This part holds an inkjet head on its vertical slide, and a detachable needle manifold under the head. 20 a year.

Datum: centre of the nozzle face, z up. The head's nose is 22 x 8 mm with 2.6 mm corners and reaches 8 mm below its flange, which has M3 screws at x = ±25. The nose must end flush.

The slide's foot spans x = -64 to -14 and y = -19 to -11, with its underside at z = 7 and M4 threads at x = -57 and -23, y = -15. The head must sit square to it.

The manifold's top is 44 x 34 mm, with cones 4 mm in diameter and 5 mm high at x = ±15. Vacuum of 0.75 bar, fed through an M5 barb, must hold it against 45 N from its seals. Glass passes 0.8 mm below the nozzles. A cover stands at y = -35.

An 8 mm plate of 6061, 101 x 54 mm, brings the nose flush with its underside. It is milled from both sides, because seals and locating faces lie on both.

Below, a recess 0.5 mm deep spreads the vacuum. An O-ring of 1.5 mm cord lies round it in a groove 1.25 mm deep, so it stands only 0.25 mm toward the glass. The ring encloses about 1,000 mm²; at 0.75 bar that is 75 N, less about 7 N for the manifold's own seal. A second groove on top seals the nose.

Two blind 4.1 mm holes centre the cones without leaking. The nose's opening has 0.05 mm of play.

For squareness, a 1 mm step in the top bears along the foot's 50 mm back edge. The two M4 screws only clamp, and their heads are sunk 4.2 mm deep, clear of the glass.

The model, in OpenSCAD:

```openscad
// Head mount. Surrounds the nozzle face, whose centre, the brief's datum, lies here at (22, -33, -127). The manifold's cones centre in its blind holes, and the manifold's top closes the vacuum room on the dock ring.

$fn = 96;
eps = 0.01;

CLEAR = 4.5;        // M4
COUNTERBORE = 8;    // M4
DRILL_POINT = 118;
HEAD_X = 22;
HEAD_Y = -33;
NOZZLE_Z = -127;
SLIDE_BACK = -44;
SLIDE_T = 8;
SLIDE_LEG = 8;
MOUNT_STEP = 1;
MOUNT_X = [-45, 56];
MOUNT_Y = [-62, -8];
MOUNT_T = 8;
MOUNT_SCREWS = [for (x = [-35, -1]) [x, SLIDE_BACK - SLIDE_T / 2]];
MOUNT_SINK = 4.2;
HEAD_SCREWS = [for (x = [-25, 25]) [HEAD_X + x, HEAD_Y]];
VACUUM_PORT = [HEAD_X + 6, HEAD_Y - 10.5];
NOSE = [22, 8];
NOSE_R = 2.6;
NOSE_PLAY = 0.05;
VACUUM_ROOM = [37, 27];
VACUUM_ROOM_DEPTH = 0.5;
DOCK_LAND = [39, 29];
DOCK_LAND_R = 12;
DOCK_GROOVE = [2.2, 1.25];   // width, depth
NOSE_GROOVE = [1.3, 0.8];    // width, depth
CONES = [for (x = [-15, 15]) [HEAD_X + x, HEAD_Y]];
CONE_D = 4;
CONE_H = 5;

MOUNT_TOP = NOZZLE_Z + MOUNT_T;

function wider(size, by) = [size[0] + by, size[1] + by];

// Rectangle with round corners, about the origin.
module rounded(size, radius) {
    offset(r = radius)
        square(wider(size, -2 * radius), center = true);
}

// Rectangle with round corners, between two limits on each axis.
module plate(us, vs, radius) {
    translate([us[0] + us[1], vs[0] + vs[1]] / 2)
        rounded([us[1] - us[0], vs[1] - vs[0]], radius);
}

// Cuts a profile into the nozzle side.
module cut_bottom(depth) {
    translate([0, 0, NOZZLE_Z - eps])
        linear_extrude(depth + eps)
            children();
}

// Cuts a profile into the top.
module cut_top(depth) {
    translate([0, 0, MOUNT_TOP - depth])
        linear_extrude(depth + eps)
            children();
}

// Holes up from the nozzle side.
module holes(points, d, depth) {
    for (p = points)
        translate([p[0], p[1], NOZZLE_Z - eps])
            cylinder(d = d, h = depth + eps);
}

// Blind holes, with the drill's point.
module reamed(points, d, depth) {
    for (p = points)
        translate([p[0], p[1], NOZZLE_Z])
            rotate_extrude()
                polygon([
                    [0, -eps],
                    [d / 2, -eps],
                    [d / 2, depth],
                    [0, depth + d / 2 / tan(DRILL_POINT / 2)]
                ]);
}

module counterbored(points, depth, sunk) {
    holes(points, CLEAR, depth);
    holes(points, COUNTERBORE, sunk);
}

difference() {
    translate([0, 0, NOZZLE_Z])
        linear_extrude(MOUNT_T)
            plate(MOUNT_X, MOUNT_Y, 3);

    translate([HEAD_X, HEAD_Y, 0]) {
        cut_bottom(DOCK_GROOVE[1])
            difference() {
                rounded(wider(DOCK_LAND, 2 * DOCK_GROOVE[0]), DOCK_LAND_R + DOCK_GROOVE[0]);
                rounded(DOCK_LAND, DOCK_LAND_R);
            }
        cut_bottom(VACUUM_ROOM_DEPTH)
            rounded(VACUUM_ROOM, DOCK_LAND_R - 1);
        cut_bottom(MOUNT_T + eps)
            rounded(wider(NOSE, NOSE_PLAY), NOSE_R);
        cut_top(NOSE_GROOVE[1])
            rounded(wider(NOSE, 2 * NOSE_GROOVE[0]), NOSE_R + NOSE_GROOVE[0]);
    }

    cut_top(MOUNT_STEP)
        plate([MOUNT_X[0] - 10, SLIDE_LEG + 5], [MOUNT_Y[0] - 10, SLIDE_BACK], 4.5);

    reamed(CONES, CONE_D + 0.1, CONE_H);
    holes(HEAD_SCREWS, 3, MOUNT_T + eps);
    holes([VACUUM_PORT], 5, MOUNT_T + eps);
    counterbored(MOUNT_SCREWS, MOUNT_T + eps, MOUNT_SINK);
}
```
